This is the front door of a 400 V load bank cabinet. Operators work the controls on it, and service staff open it. Positions are x, z from the centre of the frame's opening, 750 × 1800.

- It lies flush in the opening and swings 180°.
- Three hinges have their pins at x −375, z 0 and ±780. Each takes two M5 screws at x −362.5, 25 apart.
- It is held shut at three M5 threads in the frame, x 360, z 0 and ±780, which may lie 1.5 out of place.
- Hatch opening: 550 × 380 at (0, −670). Its two hinges take M5 screws at x 287.5, z −810 ± 12.5 and −530 ± 12.5.
- The breaker's nose, 70 × 94 at (0, −164), comes through.
- Meter at (0, 616): finished cutout 68 to 68.7 square.
- Fourteen devices, finished holes 22.3 to 22.7: x 0, ±120, ±240 at z 282 and 382; x ±60, ±180 at z 482.
- IP20; 60 a year.

Most of this door is cut-outs at given places, and only 60 are made a year, so it is laser cut from 1.5 mm DC01 steel, folded and powder coated. No tool has to be paid for.

At 746 × 1796 it leaves 2 all round in the frame. All four edges fold back 20, which stiffens the sheet, above all the strip only 38 high below the hatch opening.

An M5 thread cut in 1.5 mm sheet would have less than two turns. The hinge screws therefore get press-in nuts, in holes of 6.4. Those for the door's own hinges end 7.3 from its edge, so the folds are made on a narrow die that doesn't pull them out of shape.

The three closing screws pass through 8 mm holes, which give an M5 screw 1.5 of float each way for the welded frame. The breaker's opening, 76 × 100, leaves 3 round its nose, far too little for a finger. Device holes are cut at 22.6 and the meter's at 68.4, so that they are still in tolerance once coated.

The model, in FreeCAD:

```python
"""Door, lying flat with its outer face up at z = 0, so y here is the brief's z. Levels such as METER_Z are measured from the floor."""

import math

import FreeCAD as App
import Part
from FreeCAD import Vector

RIGHT, BACK, UP = Vector(1, 0, 0), Vector(0, 1, 0), Vector(0, 0, 1)
LEFT = Vector(-1, 0, 0)
FRONT = Vector(0, -1, 0)


def both(v):
    return [-v, v]


def grid(us, vs):
    return [(u, v) for v in vs for u in us]


def row(count, pitch, middle=0):
    return [middle + (k - (count - 1) / 2) * pitch for k in range(count)]


SKIN = 1.5
PLATE = 2
CLINCH = {3: (4.2, 6.3, 1.5), 4: (5.4, 7.9, 2), 5: (6.4, 8.7, 2), 6: (8.7, 11, 4)}  # shank, body, height
FLOAT_HOLE = 8  # for M5 screws into the welded frame, under a flange or washer: 1.5 of float each way
WIDTH = 850
HEIGHT = 1900
BASE = 140
TUBE = 50
MID = BASE + HEIGHT / 2
OPEN_W = WIDTH - 2 * TUBE
OPEN_H = HEIGHT - 2 * TUBE
GAP = 2
DOOR_FOLD = 20
SCREW_IN = 15
PANEL_W = OPEN_W - 2 * GAP
PANEL_H = OPEN_H - 2 * GAP
HINGE_HOLES = 25
DOOR_HINGES = row(3, 780, MID)
HATCH_Z, HATCH_W, HATCH_H = 420, 550, 380
HATCH_HINGES = row(2, 280, HATCH_Z)
DEVICE_HOLE = 22.6
STEP_BUTTONS = grid(row(5, 120), (1472, 1372))
POWER_AT, FAN_AT, BUZZER_AT, STOP_AT = grid(row(4, 120), [1572])
BUTTONS = [*STEP_BUTTONS, POWER_AT, FAN_AT, STOP_AT]
METER_Z = 1706
METER_CUTOUT = 68.4
BREAKER_Z = 934
NOSE_W, NOSE_H, NOSE_Z, NOSE_GAP = 70, 94, -8, 3


def bend_radius(t):
    """Inside: one punch, of radius 2, folds all sheet up to 2 thick."""
    return max(t, PLATE)


def setback(t):
    return bend_radius(t) + t


def hinge_holes(axis_x, zs, side):
    return [(axis_x + side * HINGE_HOLES / 2, z + dz) for z in zs for dz in both(HINGE_HOLES / 2)]


def about(level, spots):
    """Places on an upright face, measured from a height."""
    return [(x, z - level) for x, z in spots]


DOOR_NUTS = [*hinge_holes(-OPEN_W / 2, DOOR_HINGES, 1), *hinge_holes(HATCH_W / 2, HATCH_HINGES, 1)]
DOOR_SCREWS = grid([OPEN_W / 2 - SCREW_IN], DOOR_HINGES)


def slab(w, h, start, end, at=(0, 0)):
    """A box between two levels, centred on a spot."""
    return Part.makeBox(w, h, end - start, Vector(at[0] - w / 2, at[1] - h / 2, start))


def holes(d, at, start=-10, end=10):
    """A cylinder to cut at each spot."""
    return [Part.makeCylinder(d / 2, end - start, Vector(x, y, start)) for x, y in at]


def flange(way, reach, length, depth, t):
    """Folds an edge of a sheet that lies under z = 0 down; reach is to the outer face."""
    along = way.cross(UP)
    inner, outer = bend_radius(t), setback(t)
    bend = reach - outer
    slant = math.sqrt(0.5)

    def point(u, z):
        return way * u + UP * z - along * (length / 2)

    top, outer_end = point(bend, 0), point(reach, -outer)
    under, inner_end = point(bend, -t), point(reach - t, -outer)
    outer_tip, inner_tip = point(reach, -depth), point(reach - t, -depth)
    outer_mid = point(bend + outer * slant, -outer + outer * slant)
    inner_mid = point(bend + inner * slant, -outer + inner * slant)
    profile = Part.Wire([
        Part.LineSegment(under, top).toShape(),
        Part.Arc(top, outer_mid, outer_end).toShape(),
        Part.LineSegment(outer_end, outer_tip).toShape(),
        Part.LineSegment(outer_tip, inner_tip).toShape(),
        Part.LineSegment(inner_tip, inner_end).toShape(),
        Part.Arc(inner_end, inner_mid, under).toShape(),
    ])
    return Part.Face(profile).extrude(along * length)


def pan(w, h, depth):
    """A panel with all four edges folded down."""
    bends = 2 * setback(SKIN)
    sheet = slab(w - bends, h - bends, -SKIN, 0)
    flanges = [
        flange(way, across / 2, along - bends, depth, SKIN)
        for way, across, along in ((RIGHT, w, h), (LEFT, w, h), (BACK, h, w), (FRONT, h, w))
    ]
    return sheet.multiFuse(flanges).removeSplitter()


door = pan(PANEL_W, PANEL_H, DOOR_FOLD)
door = door.cut([
    slab(HATCH_W, HATCH_H, -10, 10, (0, HATCH_Z - MID)),
    slab(NOSE_W + 2 * NOSE_GAP, NOSE_H + 2 * NOSE_GAP, -10, 10, (0, BREAKER_Z + NOSE_Z - MID)),
    slab(METER_CUTOUT, METER_CUTOUT, -10, 10, (0, METER_Z - MID)),  # cutout for a 72 meter
    *holes(DEVICE_HOLE, about(MID, [*BUTTONS, BUZZER_AT])),  # holes for 22 mm devices
    *holes(CLINCH[5][0], about(MID, DOOR_NUTS)),
    *holes(FLOAT_HOLE, about(MID, DOOR_SCREWS)),
])

result = door
Part.show(result)
```
